The hub motor of a robot's drive wheel sits in a turning drum. This part closes the drum's open end and carries one of the wheel's two bearings. 600 are needed a year.

Depths count from the drum's end face, inwards:

- Drum: bore 106 mm, outside 120 mm with a rubber tyre bonded round it, six M3 threads on a 113 mm circle.
- Bearing: 17 x 35 x 10 mm, from 3 mm outside the face to 7 mm inside. Its outer ring turns with the wheel under 325 N, and a spring pushes the bearing outwards with about 20 N.
- A magnetic encoder ring, bore 40.06 mm and 3.5 mm thick, is glued on with its back at 3 mm and must run true.
- Beyond the encoder ring, fixed motor parts begin at 4 mm.
- Outside, a fixed plate stands 15 mm away, with screw heads 6 mm high.
- The motor warms up; floors are dusty and sometimes damp.

What matters here is that drum, bearing and encoder ring share one axis. So I turn the cover from 6061 and cut the 105.96 mm spigot, the bearing seat and the 40 mm boss in one chucking. The back follows in a second.

The bearing's outer ring turns under a load of fixed direction and would creep in a loose seat. The seat is therefore 0.02 mm tight, and retaining compound holds the ring when the aluminium warms and grows. A 2 mm lip with a 28 mm opening stops the bearing against the spring's push and clears the inner ring.

The spigot reaches 3 mm into the drum, 1 mm short of the fixed parts, and its face seats the encoder ring. With the 3 mm flange behind it, the web is 6 mm thick. Only the boss goes deeper, to 7 mm, with a wall of 2.5 mm round the bearing.

Six 3.4 mm holes take the screws. Anodising protects the outside; the seats are masked.

The part in build123d (millimetres):

```python
"""Motor cover. z runs into the drum, whose end face lies at z = -18."""

import math
from build123d import *

CLEAR = {3: 3.4, 4: 4.5, 5: 5.5, 6: 6.6}  # clearance holes


def polar(r, angle):
    return r * math.cos(math.radians(angle)), r * math.sin(math.radians(angle))


def ring_of(r, count, start=0):
    return [polar(r, start + k * 360 / count) for k in range(count)]


LEAD_IN = 0.5
TYRE_W = 36
DRUM_LIP_D = 124
DRUM_BORE = 106
COVER_T, COVER_BOSS_D, COVER_SCREW_R = 3, 40, 56.5
INNER_BEARING, INNER_BEARING_Z = (17, 35, 10), -21  # 6003
COVER_SCREWS = ring_of(COVER_SCREW_R, 6)


def turned(profile):
    with BuildPart() as part:
        with BuildSketch(Plane.XZ):
            Polygon(*profile, align=None)
        revolve(axis=Axis.Z)
    return part.part


TYRE_Z = TYRE_W / 2
BOSS_END = INNER_BEARING_Z + INNER_BEARING[2]
TIGHT = 0.02
COVER_SEAT = (INNER_BEARING[1] - TIGHT) / 2
COVER_FACE, COVER_BACK = COVER_T - TYRE_Z, INNER_BEARING_Z - 2
COVER_OUTSIDE = [(COVER_BOSS_D / 2 - LEAD_IN, BOSS_END), (COVER_BOSS_D / 2, BOSS_END - LEAD_IN), (COVER_BOSS_D / 2, COVER_FACE), (DRUM_BORE / 2 - 0.02 - LEAD_IN, COVER_FACE), (DRUM_BORE / 2 - 0.02, COVER_FACE - LEAD_IN),
                 (DRUM_BORE / 2 - 0.02, -TYRE_Z), (DRUM_LIP_D / 2, -TYRE_Z), (DRUM_LIP_D / 2, -TYRE_Z - COVER_T), (26, -TYRE_Z - COVER_T), (24, COVER_BACK)]
COVER_INSIDE = [(COVER_SEAT + LEAD_IN, BOSS_END), (COVER_SEAT, BOSS_END - LEAD_IN), (COVER_SEAT, INNER_BEARING_Z), (14, INNER_BEARING_Z), (14, COVER_BACK)]

with BuildPart() as cover:
    add(turned([*COVER_OUTSIDE, *reversed(COVER_INSIDE)]))
    with Locations(*COVER_SCREWS):
        Hole(CLEAR[3] / 2, TYRE_W)

result = cover.part
```
